Cables climb the outside of a painting robot's arm in a steel conduit, then have to turn through a right angle into the arm. Design the piece that leads them round.

Datum is the centre of a 42 mm hole in the arm's flat side, a cast aluminium wall 10 mm thick. The conduit ends in a gland with a 42 mm bore and a 62 mm square flange. The gland's axis runs parallel to the wall, 33 mm out, and its flange seats 72 mm below the datum. Two M5 × 16 screws hold it, on opposite corners of a 50 mm square; the flange is 5 mm thick.

Six cables pass, up to 9 mm thick, and must not chafe. The arm is purged, so the joint to the wall has to seal. Wet overspray falls from above and must find no ledge. There is room for 80 mm outwards and 140 mm above the datum. We build 300 a year.

A smooth inner bend inside a sloping outer shape suits a sand casting, and at 300 a year its pattern costs little. The alloy is A356.

The 42 mm bore runs 39 mm straight up from the gland, then turns into the wall on a centre line radius of 33 mm, the gland's own distance from it. The bend itself has no edge, but the play of the screws alone can set the bore's two ends 0.25 mm out of line with gland and wall, where sharp rims would chafe the cables. Both ends are therefore rounded to 1 mm. The arm's designer is asked to round both rims of the wall's hole to 1 mm too, and the conduit's designer the gland's upper rim.

The body is 64 mm deep, enough for the gland's flange, and 88 mm wide. That leaves metal beside the bore for two M5 screws, 33 mm either side and 30 mm below the middle of the wall's hole. Their heads sit in deep counterbores with 8 mm of metal under them, so short screws do. The flat back closes on a film of sealant.

Screws at 37 mm either side would leave only 0.9 mm of metal between each 10 mm counterbore and the body's side at the front, and a sand casting's scatter can use that up. At 33 mm there is 4.9 mm outside the counterbores and 7 mm towards the bore. The arm's designer is asked to put the two threads in the wall at 33 mm as well.

From 60 mm above the gland the front slopes back over 125 mm, from 64 mm deep to 4 mm, and the sides draw in to 20 mm. Overspray runs off these slopes, but the bare casting would still offer it ledges: the tip's flat top, 4 mm deep and 20 mm wide, and the two counterbores, open pockets 56 mm deep in the front. So a fillet of sealant, 4 mm deep and 8 mm high, carries the front's slope on to the wall, and push-in plugs close the 10 mm counterbores flush with the front once the screws are tight. This tip is solid, so the mould has a chill beneath it to make it freeze soundly.

The part in CadQuery (millimetres):

```python
"""Conduit wedge. The origin lies on the arm's wall, level with the gland's seat and 72 mm below the datum; x points out of the wall, z up."""

import math
import cadquery as cq

DRAFT = 1
HOOD_OUT = 64
HOOD_W = 88
WEDGE_H = 185
HOOD_WAY = 72
WEDGE_TIP = 10  # half width; a fillet of sealant slopes off the flat top
BORE_ROUND = 1  # of the bore's two ends, so that no cable chafes
FITTING_BORE, FITTING_PITCH = 42, 50
TAP_DRILL, CLEARANCE, COUNTERBORE = 4.2, 5.5, 10  # M5
THREAD, TAP_DEPTH = 13, 14.6


def hood_form(height, tip):
    """Takes a conduit along the wall and turns it in."""
    half, eave = HOOD_W / 2, HOOD_WAY - 12
    side = (
        cq.Workplane("XZ")
        .polyline([(0, 0), (HOOD_OUT, 0), (HOOD_OUT, eave), (4, height), (0, height)])
        .close()
        .extrude(half, both=True)
        .edges("|Y")
        .edges(cq.selectors.NearestToPointSelector((HOOD_OUT, 0, eave)))
        .fillet(50)
    )
    front = (
        cq.Sketch()
        .polygon([(-half, -10), (half, -10), (half, eave), (tip, height), (-tip, height), (-half, eave), (-half, -10)])
        .vertices(cq.selectors.BoxSelector((-half - 1, eave - 1, -1), (half + 1, eave + 1, 1)))
        .fillet(50)
    )
    return side.intersect(cq.Workplane("YZ").placeSketch(front).extrude(HOOD_OUT, taper=DRAFT))


def hood_casting(height, tip):
    knee, bore = HOOD_OUT / 2 + 1, FITTING_BORE
    rise = cq.Workplane("XY", origin=(knee, 0, 0)).circle(bore / 2).extrude(HOOD_WAY - knee)
    bend = (
        cq.Workplane("XY", origin=(knee, 0, HOOD_WAY - knee))
        .circle(bore / 2)
        .revolve(90, (-knee, 0, 0), (-knee, -1, 0))
    )
    return hood_form(height, tip).cut(rise).cut(bend)


hood = hood_casting(WEDGE_H, WEDGE_TIP)
ends = hood.faces("<X").vals() + hood.faces("<Z").vals()  # the faces on the wall and on the gland
rims = [edge for end in ends for wire in end.innerWires() for edge in wire.Edges()]
hood = hood.newObject(rims).fillet(BORE_ROUND)

# tapped holes for the fitting's screws
tap = (
    cq.Workplane("XZ")
    .polyline([
        (0, -1.5),
        (2.5, -1.5),
        (2.5, THREAD),
        (TAP_DRILL / 2, THREAD),
        (TAP_DRILL / 2, TAP_DEPTH),
        (0, TAP_DEPTH + TAP_DRILL / 2 * math.tan(math.radians(31))),
    ])
    .close()
    .revolve(360, (0, 0, 0), (0, 1, 0))
)
for k in (-1, 1):
    hood = hood.cut(tap.translate((HOOD_OUT / 2 + 1 - k * FITTING_PITCH / 2, k * FITTING_PITCH / 2, 0)))

# push-in plugs close the counterbores flush with the front
result = (
    hood.copyWorkplane(cq.Workplane("YZ", origin=(HOOD_OUT, 0, 0)))
    .pushPoints([(-(HOOD_W / 2 - 11), 42), (HOOD_W / 2 - 11, 42)])
    .cboreHole(CLEARANCE, COUNTERBORE, HOOD_OUT - 8)
)
```
